Each side of a pallet magazine has a rocking shaft with hooks on it. An upright air cylinder turns the shaft through a lever, which is the part wanted here.

- The shaft is a plain 30 mm bar and must turn 70° with the lever, without slip.
- The cylinder has a 160 mm stroke, of which 3 mm must stay unused at the shut end. It pushes with up to 1,870 N.
- With the hooks shut, the lever points 36° above the horizontal; open, 34° below.
- The rod ends in a fork with a 16 mm slot and a 16 mm pin.

It moves once for every pallet, in dust. Two per machine make 120 a year.

Stroke and swing fix the lever's length. Over 70° the pin travels 2 x R x sin 35°, and 157 mm of stroke are free. R = 136 mm uses 156 of them.

The fork's slot is 16 mm, so I take 15 mm plate, which leaves 0.5 mm on each side. At the shaft the lever has an eye of 32 mm radius round a 30.4 mm hole. It slides on with little play and is welded to the bar, so it cannot slip. At the other end an eye of 16 mm radius leaves 8 mm of steel round the pin.

Between them the plate tapers with the bending moment. Where it leaves the large eye it is 53 mm high, and 1,870 N at 104 mm gives 28 N/mm², low for S355.

The laser cuts the outline; the pin's hole is reamed, because the pin turns in it.

CAD program (FreeCAD, mm):

```python
"""Hook lever."""

import FreeCAD as App
import Part
from FreeCAD import Vector

SHAFT_D = 30
LEVER_T = 15
LEVER_R = 136
CLEVIS_PIN = 16
outline = [(0, -30), (LEVER_R, -15), (LEVER_R, 15), (0, 30)]
thickness = LEVER_T
eyes = [(32, (0, 0)), (16, (LEVER_R, 0))]
holes = [(SHAFT_D + 0.4, [(0, 0)]), (CLEVIS_PIN, [(LEVER_R, 0)])]

profile = Part.makePolygon([Vector(x, y, 0) for x, y in outline + outline[:1]])
part = Part.Face(profile).extrude(Vector(0, 0, thickness))
part = part.multiFuse(
    [Part.makeCylinder(r, thickness, Vector(*point, 0)) for r, point in eyes]
).removeSplitter()
for d, points in holes:
    for point in points:
        part = part.cut(Part.makeCylinder(d / 2, thickness + 2, Vector(*point, -1)))

result = part
Part.show(result)
```
